- Closes the rear end of a warehouse robot's cover, and must come off alone, straight backwards.
- Heights are from the floor; distances and angles from the robot's centre.
- The shell beside it: radius 463 at height 20, leaning in 1.5°, between flats 351 from the centre line with R50 corners. Its edges stand 253.5 behind the centre and 198.5 high, and meet in R13.5 corners. The chassis's edge ends at 41.
- A strip glued inside the shell backs the panel's top edge, 13° either side of the middle and down to 185. Two plates, 44 x 100 x 3, are glued inside the panel's side edges and reach 22 forward, behind the shell's sides.
- Two light bars stand proud of the shell. Seen from behind, each spans 149 to 300 from the centre line and 181 to 197 in height.
- Two window frames, 124 x 52 with R4 corners, at height 128: one in the middle, one 22° to the right seen from behind.
- Two M5 threads in the chassis, at 19° either side, height 51.
- Knocks from trolleys; indoor use.
- 1,500 a year; no tool for large mouldings.

The panel carries on the shell's curve and must pass the light bars as it draws off. Vacuum-formed ABS, 3.5 mm thick, needs only a one-sided tool. The panel is then routed and painted.

It runs from 42 to 197 mm high and starts 255 mm behind the centre, which leaves a 1.5 mm seam to the shell. It wraps round both corners, so the seams lie on the flat sides.

Two notches, 153 mm long and 16.5 deep, are open at the top edge. They are set out as seen from behind, because the panel moves that way and not square to the bars; about 1 mm stays free at each end.

Both windows are cut square to the surface at their own angle, so the second needs the panel tilted on the router. About 50 mm of wall stays between them. Two 6.6 mm holes give the M5 screws room for the spread of a formed part.

The part in OpenSCAD (millimetres):

```openscad
/* Tail panel. Drawn toward -y, where the robot's nose lies; on the robot it is turned half round about z. The origin is on the floor, under the robot's centre. */

$fn = 96;

CLEARANCE_6 = 6.6;
SIDES = [1, -1];
BODY_R = 463;
HALF_W = 351;
CORNER_R = 50;
DRAFT = 1.5;
DOME_TOP = 276;
UNDER_Z = 20;
SKIRT_Z = 42;
WALL = 3.5;
LEDGE_Z = 252;
PANEL_Y = 255;
PANEL_TOP = 197;
PANEL_R = 12;
WINDOW_L = 124;
WINDOW_H = 52;
WINDOW_R = 4;
WINDOW_Z = 128;
LIGHT_H = 16;
// seen from the end, the way that the panel draws off its light bars
NOTCH_X = 224.8;
NOTCH_L = 153;
NOTCH_H = LIGHT_H + 0.5;
NOTCH_R = 6;
END_SCREW_ANGLE = 19;
COVER_SCREW_Z = 51;
SERVICE_ANGLE = 22;

END_STEPS = 180;    // facets along a round end
CORNER_STEPS = 24;  // facets along a corner

function skin_r(z) = BODY_R - (z - UNDER_Z) * tan(DRAFT);

function arc(centre, r, from, to, steps, first, last) =
    [for (i = [first:last])
        let (a = from + (to - from) * i / steps)
        centre + r * [cos(a), sin(a)]];

// Half of the body's plan, from the flat at +x round the end to the flat at -x.
function half_plan(inset) =
    let (
        x = HALF_W - CORNER_R,
        y = sqrt(pow(BODY_R - CORNER_R, 2) - x * x),
        a = atan2(y, x),
        r = CORNER_R - inset
    )
    concat(
        arc([x, y], r, 0, a, CORNER_STEPS, 0, CORNER_STEPS),
        arc([0, 0], BODY_R - inset, a, 180 - a, END_STEPS, 1, END_STEPS - 1),
        arc([-x, y], r, 180 - a, 180, CORNER_STEPS, 0, CORNER_STEPS)
    );

function plan(inset) =
    let (half = half_plan(inset))
    concat(half, [for (p = half) -p]);

// A frame on a round end, so many degrees left of the nose: z points out and y up.
module on_end(angle, z, lean = 0) {
    rotate([0, 0, angle])
        translate([0, -skin_r(z), z])
            rotate([90 - lean, 0, 0])
                children();
}

// The body's plan, a circle with two flats, drawn up from z0.
module prism(inset, z0, z1) {
    low = plan(inset + BODY_R - skin_r(z0));
    high = plan(inset + BODY_R - skin_r(z1));
    n = len(low);
    polyhedron(
        points = concat(
            [for (p = low) [p[0], p[1], z0]],
            [for (p = high) [p[0], p[1], z1]]
        ),
        faces = concat(
            [[for (i = [0:n - 1]) i]],
            [[for (i = [0:n - 1]) 2 * n - 1 - i]],
            [for (i = [0:n - 1]) [i, i + n, (i + 1) % n + n]],
            [for (i = [0:n - 1]) [i, (i + 1) % n + n, (i + 1) % n]]
        ),
        convexity = 4
    );
}

module outline_of(length, width, r) {
    offset(r = r)
        square([length - 2 * r, width - 2 * r], center = true);
}

// What the panel takes of the cover's skin.
module panel_room() {
    rotate([90, 0, 90])
        linear_extrude(height = 2 * BODY_R, center = true)
            translate([-PANEL_Y - BODY_R / 2, 0])
                outline_of(BODY_R, 2 * PANEL_TOP, PANEL_R);
}

module window(angle) {
    on_end(angle, WINDOW_Z)
        linear_extrude(height = 40, center = true)
            outline_of(WINDOW_L, WINDOW_H, WINDOW_R);
}

module end_panel() {
    difference() {
        intersection() {
            difference() {
                prism(0, SKIRT_Z, LEDGE_Z);
                prism(WALL, UNDER_Z, DOME_TOP);
            }
            panel_room();
        }
        window(0);
        for (s = SIDES)
            rotate([90, 0, 0])
                linear_extrude(height = BODY_R)
                    translate([s * NOTCH_X, PANEL_TOP])
                        outline_of(NOTCH_L, 2 * NOTCH_H, NOTCH_R);
        for (s = SIDES)
            on_end(s * END_SCREW_ANGLE, COVER_SCREW_Z, lean = DRAFT)
                translate([0, 0, -8])
                    cylinder(d = CLEARANCE_6, h = 10);
    }
}

difference() {
    end_panel();
    window(SERVICE_ANGLE);
}
```
